- The fixed half of a drone arm's folding joint.
- Datum: arm axis, x outward from the hinge pin's station, z up.
- Inboard: an eight-sided tube, 33 mm inside across flats, ends at x = −30.5, with 3.4 mm side holes at x = −74 and −44 for 2.9 × 8 mm tapping screws, whose heads sit on the tube at y = ±18.
- Pin: 5 mm, upright, at y = −12, held tight here. The outer half's fork is 14.3 mm wide and swings 112° toward −y.
- When straight, the halves butt at x = 0 (y below 3) and x = 18 (y above 14).
- A lock sleeve, thread 42 × 3, screws on from outboard to x = −22 and pulls with 280 N. Beyond the thread its bore clears 38 mm.
- A clip for the next arm is screwed to a face at y = 23.5: x = −27.5, z = ±13.
- A cable about 10 mm thick passes through and bends with the fold.
- Load: 110 N upward at x = 366. Spray and dust.
- 18,000 a year.

Everything crowds round the bore: thread, pin, cable and butting faces. Such a shape, 18,000 times a year, calls for injection moulding, in PA6-GF30 for stiffness. The mould parts across the thread, and cores form the bore from both ends. The pivot is drilled and reamed with the lands on the jig, so pin and lands agree.

The thread's root is 39 mm across over a 30 mm bore, 4.5 mm of wall. The load gives 110 × 390 = 43 N m there, or 11 MPa. The pin's lug is 13 mm across and 14 high, leaving 4 mm round the pin, but 3.7 behind it, where the rib is cored, and 2.9 at the outer corners, which follow the barrel's round.

A 54.5 mm spigot fills the tube and takes two screws from each side. Flats inside it bury the tips of screws up to 6.5 mm long, and a ramp leads the bent cable onto one flat. The brief's 8 mm screw is too long: it ends at y = 10, level with the flats at 10.0 and 9.7, and the pilots run through. A screw 0.8 mm over length, which its tolerance allows, would stand up to 0.8 mm into the cable's way and could chafe it. So the designer of the tube's screws is asked for 2.9 × 6.5 mm, and no 8 mm screw may be fitted here. Even 0.8 mm over length, the shorter screw ends at y = 10.7, at least 0.7 mm deep, and at its nominal length it still reaches 5 mm into the spigot, point included. Pockets thin the spigot's sides to about 3 mm, to mould without sinks.

The part in build123d (millimetres):

```python
"""Hinge inner."""

import math
from functools import cache
from build123d import *

PIVOT_Y = -12
FOLD = 112
DRAFT = 1
BORE_DRAFT = 0.55
SMALL_PILOT = 2.3
WALL = 3
OCT, OCT_CUT, OCT_WALL = 36, 9, 1.5
COLLAR_X = -30.5  # hinge sizes run from the pivot, along the arm
SPIGOT_X, THREAD_X = -85, (-24, -11)
SPIGOT_SCREWS, SPIGOT_FLAT_Y = (-74, -44), 10
THREAD_D, THREAD_PITCH, THREAD_DEPTH = 42, 3, 1.5
LUG_R = 6.5
LUG_HALF = 7
FORK_R = 5.7
FORK_X = 11
PIN_D = 5
BARREL_R = 19
STUB_BORE = 30
SCARF = ((0, 3), (18, 14))  # the halves butt on square lands before and beyond this oblique cut
SHOULDER_X = 32  # shoulder on the outer half, where the sleeve's lip pulls with 280 N at 3 N m; here it only bounds the stub before it is cut
CLIP_PAD_Y, CLIP_SCREW_X, CLIP_SCREW_Z = 23.5, -27.5, 13
ALONG_X = Plane.YZ.location  # lays z along +x, x along +y
TO_FRONT = Plane.XZ.location  # lays z along -y, y along +z


def tan(degrees):
    return math.tan(math.radians(degrees))


def facing(origin, z, x=None):
    return Plane(origin, x_dir=x, z_dir=z).location


def rectangle(x0, x1, y0, y1):
    return [(x0, y0), (x1, y0), (x1, y1), (x0, y1)]


def octagon(width, height, cut):
    x, y = width / 2, height / 2
    return [(x, cut - y), (x, y - cut), (x - cut, y), (cut - x, y), (-x, y - cut), (-x, cut - y), (cut - x, -y), (x - cut, -y)]


def inset(points, by):
    """An anticlockwise outline with each side moved inward."""
    moved = []
    for k, point in enumerate(points):
        a, b = (Vector(point) - Vector(points[k - 1])).normalized(), (Vector(points[(k + 1) % len(points)]) - Vector(point)).normalized()
        step = by / (1 + a.dot(b))
        moved.append((point[0] - (a.Y + b.Y) * step, point[1] + (a.X + b.X) * step))
    return moved


def drafted(points, z0, z1, draft=DRAFT, r=0):
    """A prism with this anticlockwise outline at z0, which narrows toward z1; r rounds its corners."""
    lean = abs(z1 - z0) * tan(draft)
    foot, head = [(x, y, z0) for x, y in points], [(x, y, z1) for x, y in inset(points, lean)]
    flanks = [(foot[k - 1], foot[k], head[k], head[k - 1]) for k in range(len(points))]
    prism = Solid(Shell([Face(Wire.make_polygon(corners)) for corners in (foot, head, *flanks)]))
    return prism.fillet(r - lean, [e for e in prism.edges() if abs((e @ 0).Z - (e @ 1).Z) > 0.01]) if r else prism


def parted(points, half, draft=DRAFT, r=0):
    """A prism that is drafted both ways from z = 0."""
    return drafted(points, 0, half, draft, r) + drafted(points, 0, -half, draft, r)


def turned(*profile):
    """The (radius, z) outline revolved about z."""
    with BuildPart() as solid:
        with BuildSketch(Plane.XZ):
            Polygon(*profile, align=None)
        revolve(axis=Axis.Z)
    return solid.part


def boss(d, z0, z1, draft=DRAFT):
    """A round boss or core pin, d across at z0, which narrows toward z1."""
    return turned((0, z0), (d / 2, z0), (d / 2 - abs(z1 - z0) * tan(draft), z1), (0, z1))


def rod(d, z0, z1):
    return boss(d, z0, z1, 0)


def drills(holes):
    """Each hole is its seat (z out of the face), its diameter and its depth."""
    return [seat * rod(d, 0.5, -depth) for seat, d, depth in holes]


def drill_points(holes):
    """The cones in which blind holes end."""
    return [seat * turned((0, -depth), (d / 2, -depth), (0, -depth - d / 2 / tan(59))) for seat, d, depth in holes]


def drilled(blank, holes):
    with BuildPart() as piece:
        add(blank)
        add(drills(holes), mode=Mode.SUBTRACT)
    return piece.part


OCTAGON = octagon(OCT, OCT, OCT_CUT)


def cross_holes(stations, half, d, depth):
    """A hole from each side of the arm at each station."""
    return [(facing((x, side * half, 0), (0, side, 0)), d, depth) for x in stations for side in (-1, 1)]


STUB_ROOT = COLLAR_X + WALL


def cable_bore():
    """Through the spigot of the inner hinge half; two flats bury the tips of screws up to 6.5 long."""
    flat = [(SPIGOT_X - 2, SPIGOT_FLAT_Y + 2.2), (SPIGOT_X + 7, SPIGOT_FLAT_Y), (STUB_ROOT + 1, SPIGOT_FLAT_Y - 0.5)]
    with BuildPart() as bore:
        add(ALONG_X * boss(27.2, SPIGOT_X - 1, STUB_ROOT, 0.6))
        with BuildSketch():
            Polygon(*[(x, -y) for x, y in flat], *flat[::-1], align=None)
        extrude(amount=OCT, both=True, mode=Mode.INTERSECT)
    return bore.part


def ridged(points):
    """An eight-sided outline whose top and bottom flats fall away from the parting plane."""
    fall = [(x, y - math.copysign(abs(x) * tan(DRAFT), y)) for x, y in points]
    return [*points[:2], fall[2], (0, points[2][1]), fall[3], *points[4:6], fall[6], (0, points[6][1]), fall[7]]


def inboard(gap=0):
    """All that lies on the body's side of the joint faces; the gap keeps the oblique faces apart."""
    (x0, y0), (x1, y1) = SCARF
    return drafted([(THREAD_X[1], -25), (x0, -25), (x0, y0 + gap), (x1, y1 + gap), (x1, 25), (THREAD_X[1], 25)], -25, 25, 0)


def stub_core():
    """The bore under the thread, with a ramp to the flat on which the folded lead bears."""
    r, end = STUB_BORE / 2, SCARF[1][0] + 1
    ramp = turned((0, STUB_ROOT - 6), (SPIGOT_FLAT_Y - 1, STUB_ROOT - 6), (r - 2.2, STUB_ROOT), (0, STUB_ROOT)) & drafted(rectangle(0, r, -r, r), SPIGOT_X, 0, 0)
    return ALONG_X * (turned((0, STUB_ROOT), (r - 1, STUB_ROOT), (r, STUB_ROOT + 1.2), (r + 0.45, end), (0, end)) + ramp)


def hinge_stub():
    """The plain tube beyond the thread, cut away where the fork swings."""
    with BuildPart() as stub:
        add(ALONG_X * rod(2 * BARREL_R, THREAD_X[1], SHOULDER_X) & inboard(0.15))
        with BuildSketch():
            with Locations(Pos(0, PIVOT_Y) * Rot(0, 0, -FOLD) * Pos(BARREL_R / 2, 0)):
                SlotCenterToCenter(BARREL_R, 2 * FORK_R + 0.8)
        extrude(amount=BARREL_R, both=True, mode=Mode.SUBTRACT)
    return stub.part


def hinge_lug():
    with BuildPart() as lug:
        add(Pos(0, PIVOT_Y) * rod(2 * LUG_R, -LUG_HALF, LUG_HALF))
        add(ALONG_X * drafted(rectangle(PIVOT_Y - LUG_R, PIVOT_Y + LUG_R, -LUG_HALF, LUG_HALF), 0, STUB_ROOT, -BORE_DRAFT))
        add(ALONG_X * rod(2 * BARREL_R - 0.4, STUB_ROOT, FORK_X), mode=Mode.INTERSECT)
    return lug.part


def thread_groove():
    """One turn of the sleeve's thread, about z."""
    crest, root = THREAD_D / 2 + 0.2, THREAD_D / 2 - THREAD_DEPTH
    with BuildPart() as groove:
        with BuildLine():
            Helix(THREAD_PITCH, THREAD_PITCH, root)
        with BuildSketch(Plane.XZ):
            Polygon((root, -0.35), (crest, -1.05), (crest, 1.05), (root, 0.35), align=None)
        sweep(is_frenet=True)
    return groove.part


def pivot_core():
    return Pos(0, PIVOT_Y) * boss(PIN_D - 0.3, LUG_HALF + 1, -LUG_HALF - 0.1)


def lug_pocket():
    """Cores the rib behind the lug, and the collar where the rib meets it."""
    rib, collar = (drafted(rectangle(start, end, -half, half), THREAD_D / 2 + 1, floor)
                   for start, end, half, floor in ((THREAD_X[0], 0.5 - LUG_R, 4, 8.5), (COLLAR_X - 7, THREAD_X[0] + 2, 3.8, SPIGOT_FLAT_Y + WALL + 1)))
    return TO_FRONT * (rib + collar)


def spigot_pockets():
    """Pockets that thin the spigot's flats, and leave a cored boss for each screw."""
    floor = SPIGOT_FLAT_Y + WALL
    post = boss(7, floor, OCT / 2, 3)
    pilots = [Pos(x, 0) * boss(SMALL_PILOT - 0.1, OCT / 2, SPIGOT_FLAT_Y + 1) for x in SPIGOT_SCREWS]
    pocket = drafted(rectangle(SPIGOT_X - 3, COLLAR_X, -13, 13), OCT / 2 + 1, floor, 3) - [Pos(x, 0) * post for x in SPIGOT_SCREWS] + pilots
    return [Rot(turn, 0, 0) * pocket for turn in (90, -90)]


@cache
def hinge_inner_moulding():
    (start, end), crest, run_out = THREAD_X, THREAD_D / 2, THREAD_DEPTH + 0.2
    with BuildPart() as threaded:
        add(turned((0, start - 3), (crest - run_out, start - 3), (crest - run_out, start - 0.5), (crest, start + 0.5), (crest, end - run_out),
                   (crest - run_out, end), (0, end)))
        for turn in range(-1, 4):
            add(Pos(0, 0, start + 1.2 + turn * THREAD_PITCH) * Rot(0, 0, 180) * thread_groove(), mode=Mode.SUBTRACT)
    with BuildPart() as half:
        add(ALONG_X * drafted(ridged(octagon(43, 43, 11)), COLLAR_X, start, 0) & TO_FRONT * parted(rectangle(SPIGOT_X, start - 1.8, -30, 30), 30, BORE_DRAFT))
        add(Rot(-90, 0, 0) * drafted(rectangle(COLLAR_X - 1, start + 1, -17.6, 17.6), 6, CLIP_PAD_Y))  # pad for the arm clip
        add(TO_FRONT * parted(rectangle(COLLAR_X, start - 0.6, -30, 30), 30, BORE_DRAFT), mode=Mode.INTERSECT)
        add(ALONG_X * drafted(ridged(inset(OCTAGON, OCT_WALL + 0.05)), SPIGOT_X, COLLAR_X + 1, 0))
        add([ALONG_X * threaded.part, hinge_stub()])
        add(stub_core(), mode=Mode.SUBTRACT)
        add(hinge_lug())
        add([cable_bore(), lug_pocket(), pivot_core(), *spigot_pockets()], mode=Mode.SUBTRACT)
    return half.part


HINGE_INNER_HOLES = (cross_holes(SPIGOT_SCREWS, OCT / 2 - OCT_WALL, SMALL_PILOT, 9)
                     + [(facing((CLIP_SCREW_X, CLIP_PAD_Y, z), (0, 1, 0)), SMALL_PILOT, 10) for z in (-CLIP_SCREW_Z, CLIP_SCREW_Z)])
HINGE_INNER_PIVOT = (Pos(0, PIVOT_Y, LUG_HALF), PIN_D, 2 * LUG_HALF + 3)

result = drilled(hinge_inner_moulding(), [*HINGE_INNER_HOLES, HINGE_INNER_PIVOT]) - drill_points(HINGE_INNER_HOLES[-2:])
```
